A cleaning robot's track runs between the hull and this outer side member, which supports the outboard end of the drive shaft and ties seven frame posts together. With the drive axle as datum, x toward the idler and z up, the bearing housing has a 29.8 mm spigot and M5 threads 23 mm above and below; posts with 11.75 mm spigots, 4.2 long, and M8 threads stand at (76, −39), (94, 36), (209, 52), (238, 51), (414, 52), (471, 0) and (529, 36); the idler axle's 15.9 mm nose slides 10 mm each way about (623, 0), and a tensioning screw's head at (344, 0) must be reached from outside. The shaft bearing loads it with 0.7 kN and a carrying handle with 360 N, the glass is 105 mm below the axle, and 300 a year are needed for wet outdoor use.

A flat plate does all of this, so it is laser cut from 4.76 mm 5052 and powder coated. All holes come from one cut, which fixes their spacing.

Seven posts and a bearing can't all locate one plate without forcing the shaft. The bearing housing's spigot therefore locates it, in a 30 mm hole. The post farthest from it, about 530 mm away, sets the angle through a slot 12 mm high and 1 mm longer. The other six posts have 13 mm holes and are only clamped. The 30 mm hole and the 12 mm slot are masked for coating, since 0.06 to 0.1 mm of powder a side would take most or all of the housing spigot's 0.2 mm play.

The idler nose gets a slot 16.5 mm high with the full 20 mm of travel.

A triangular window with rounded corners opens the middle. It bares the tensioning screw for a spanner, lets grit out and saves mass.

The outline is 712 mm long and about 144 high. Its lower edge stays 50 mm above the glass, and radii of 42 mm at the ends leave no corner to catch.

CAD program (FreeCAD, mm):

```python
"""Outer track plate."""

from math import cos, radians, sin, tan
import FreeCAD as App
import Part
from FreeCAD import Vector

SIDES = (-1, 1)
T_BRACKET = 4.76
CLEAR = {3: 3.4, 4: 4.5, 5: 5.5, 6: 6.6, 8: 9}  # ISO 273 medium
BELT_PITCH, BELT_TEETH, WHEEL_TEETH = 14, 123, 34
WHEELBASE = (BELT_TEETH - WHEEL_TEETH) * BELT_PITCH / 2
DRIVE_X = 321
AXLE_Z = 105
IDLER_X, TRACK_X = DRIVE_X - WHEELBASE, DRIVE_X - WHEELBASE / 2
FRAME_HALF, TAKE_UP = 356, (-10, 10)
PILOT_HOLE = 12
HANDLE_X, HANDLE_Z, HANDLE_TILT, HANDLE_HOLES = 160, 149, 8, 117
HANDLE_POSTS = [(TRACK_X + s * (HANDLE_X + k * HANDLE_HOLES / 2 * cos(radians(HANDLE_TILT))),
                 HANDLE_Z - k * HANDLE_HOLES / 2 * sin(radians(HANDLE_TILT))) for s in SIDES for k in SIDES]
PLAIN_POSTS, JACK_POST = [(83, 156), (245, 66)], (-150, AXLE_Z)
CAP_SCREW_R = 23


def outline(points):
    """A face through (x, y, corner radius)."""
    corners = []
    for i, (x, y, r) in enumerate(points):
        p = Vector(x, y, 0)
        to_last = (Vector(*points[i - 1][:2], 0) - p).normalize()
        to_next = (Vector(*points[(i + 1) % len(points)][:2], 0) - p).normalize()
        half_angle = to_last.getAngle(to_next) / 2
        inward = (to_last + to_next).normalize()
        trim = r / tan(half_angle)
        corners.append((p + to_last * trim, p + inward * (r / sin(half_angle) - r), p + to_next * trim))
    edges = []
    for i, (start, middle, end) in enumerate(corners):
        edges.append(Part.LineSegment(corners[i - 1][2], start).toShape())
        edges.append(Part.Arc(start, middle, end).toShape())
    return Part.Face(Part.Wire(edges))


def pad(face, t):
    return face.extrude(Vector(0, 0, t))


def holes(points, d, span=(-1, 8)):
    """Plain holes along z."""
    return [Part.makeCylinder(d / 2, span[1] - span[0], Vector(x, y, span[0])) for x, y in points]


def slots(points, d, travel, t=8):
    """Slots through a plate that lies on z = 0; travel: from where to where their screws go."""
    r = d / 2
    cutters = []
    for x, y in points:
        x0, x1 = x + travel[0], x + travel[1]
        a, b = Vector(x0, y - r, 0), Vector(x1, y - r, 0)
        c, e = Vector(x1, y + r, 0), Vector(x0, y + r, 0)
        wire = Part.Wire([
            Part.LineSegment(a, b).toShape(),
            Part.Arc(b, Vector(x1 + r, y, 0), c).toShape(),
            Part.LineSegment(c, e).toShape(),
            Part.Arc(e, Vector(x0 - r, y, 0), a).toShape(),
        ])
        cutters.append(pad(Part.Face(wire), t))
    return cutters


def frame_outline():
    """The plate's outline."""
    half = [(210, 50, 150), (FRAME_HALF, 60, 42), (FRAME_HALF, 149, 42)]
    return outline([(TRACK_X + x, z, r) for x, z, r in half] + [(TRACK_X, 197, 350)] + [(TRACK_X - x, z, r) for x, z, r in half[::-1]])


def make_outer_track_plate():
    """Located by the bearing housing on the drive shaft, and clocked by the post farthest from it; the other posts have play, so nothing bends the shaft.
    Drawn from the robot's middle at the level of the glass: the drive axle is at (321, 105), and x runs from the idler toward it."""
    plate = pad(frame_outline(), T_BRACKET)
    cutters = [pad(outline([(TRACK_X - 128, 64, 4), (TRACK_X + 128, 64, 4), (TRACK_X, 130, 28)]), T_BRACKET)]
    cutters += slots([(IDLER_X, AXLE_Z)], 16.5, TAKE_UP)
    cutters += slots([min(HANDLE_POSTS)], PILOT_HOLE, (-0.5, 0.5))
    cutters += holes([*sorted(HANDLE_POSTS)[1:], *PLAIN_POSTS, JACK_POST], PILOT_HOLE + 1)
    cutters += holes([(DRIVE_X, AXLE_Z)], HOUSING_PILOT)
    cutters += holes([(DRIVE_X, AXLE_Z + s * CAP_SCREW_R) for s in SIDES], CLEAR[5])
    return plate.cut(cutters)


HOUSING_PILOT = 30

result = make_outer_track_plate()
Part.show(result)
```
